A lathe fitter sets a chuck's stroke by turning an M20 x 2.5 draw screw that runs through a 38 mm sleeve. A ring fixed on that screw, just behind the sleeve, must hold the setting and push the sleeve forward when the jaws open.

Requirements, measured from the sleeve's rear end:

- The screw stands out 61.2 mm; at least 35 mm must stay free behind the ring for the drawbar.
- The ring starts 0.2 mm away, so that the screw can turn.
- A sprung 5 mm ball projects from the sleeve, 14.5 mm from the axis. The ring must give it definite clicks, each no more than 0.5 mm of screw advance.
- The ring must lock to the screw without spoiling its thread, and release for service.
- Opening push: never above 25 kN.
- It moves in a 60 mm passage, with nothing catching.
- Quantity: 2,000 a year.

A click of at most 0.5 mm on a 2.5 mm pitch means at least five stops a turn. Six dimples give 0.42 mm each. They are 90° cones, 4.6 mm across, so the ball can ride out when the fitter turns the key.

The ring is 38 mm across like the sleeve and 25 mm long, which leaves 36 mm of screw for the drawbar. At the pitch diameter, 18.4 mm, thread fills half the length, so even at 25 kN it sees only about 25,000/(π x 18.4 x 25/2) = 35 MPa in shear. Plain C45 is enough, turned and parted from bar, then cross drilled, dimpled and tapped.

One radial M8 hole, 12 mm from the front face, takes a set screw with a soft tip that spares the draw screw's thread. The wall there is 9 mm, so an 8 mm long screw sits below the surface. The hole's mouth is countersunk to 9.5 mm. The outer edges are chamfered, 1 mm at the front and 2 mm at the rear.

The model, in FreeCAD:

```python
"""Collar: the ring on the draw screw.

z = 0 is its front face, 0.2 mm behind the sleeve's rear end, and z points to the rear.
"""

import math

import FreeCAD as App
import Part
from FreeCAD import Vector

CHAMFER = 1
SLEEVE_D = 38
FLATS_ANGLE = 231
COLLAR_L = 25
COLLAR_CHAMFER = 2
SET_M = 8
SET_Z = 12
SET_ANGLE = 258
SET_SINK_D = 9.5
SCREW_M = 20
DETENT_R = 14.5
DETENT_ANGLE, DIMPLES, DIMPLE_D = 90, 6, 4.6  # the angle is the ball's, from the spanner flats on the sleeve
DIMPLE_ANGLE = FLATS_ANGLE + DETENT_ANGLE - SET_ANGLE

collar = Part.makeCylinder(SLEEVE_D / 2, COLLAR_L)
bottom = [e for e in collar.Edges if e.CenterOfMass.z < CHAMFER]
collar = collar.makeChamfer(CHAMFER, bottom)
top = [e for e in collar.Edges if e.CenterOfMass.z > COLLAR_L - COLLAR_CHAMFER]
collar = collar.makeChamfer(COLLAR_CHAMFER, top)
collar = collar.cut(Part.makeCylinder(SCREW_M / 2, COLLAR_L))

for i in range(DIMPLES):
    angle = math.radians(DIMPLE_ANGLE + i * 360 / DIMPLES)
    place = Vector(DETENT_R * math.cos(angle), DETENT_R * math.sin(angle), 0)
    collar = collar.cut(Part.makeCone(DIMPLE_D / 2, 0, DIMPLE_D / 2, place))

# the set screw's hole, with a 90 degree countersink
mouth = Vector(SLEEVE_D / 2, 0, SET_Z)
inward = Vector(-1, 0, 0)
hole = Part.makeCylinder(SET_M / 2, SLEEVE_D / 2, mouth, inward)
sink = Part.makeCone(SET_SINK_D / 2, 0, SET_SINK_D / 2, mouth, inward)
collar = collar.cut(hole.fuse(sink))

result = collar.removeSplitter()
Part.show(result)
```
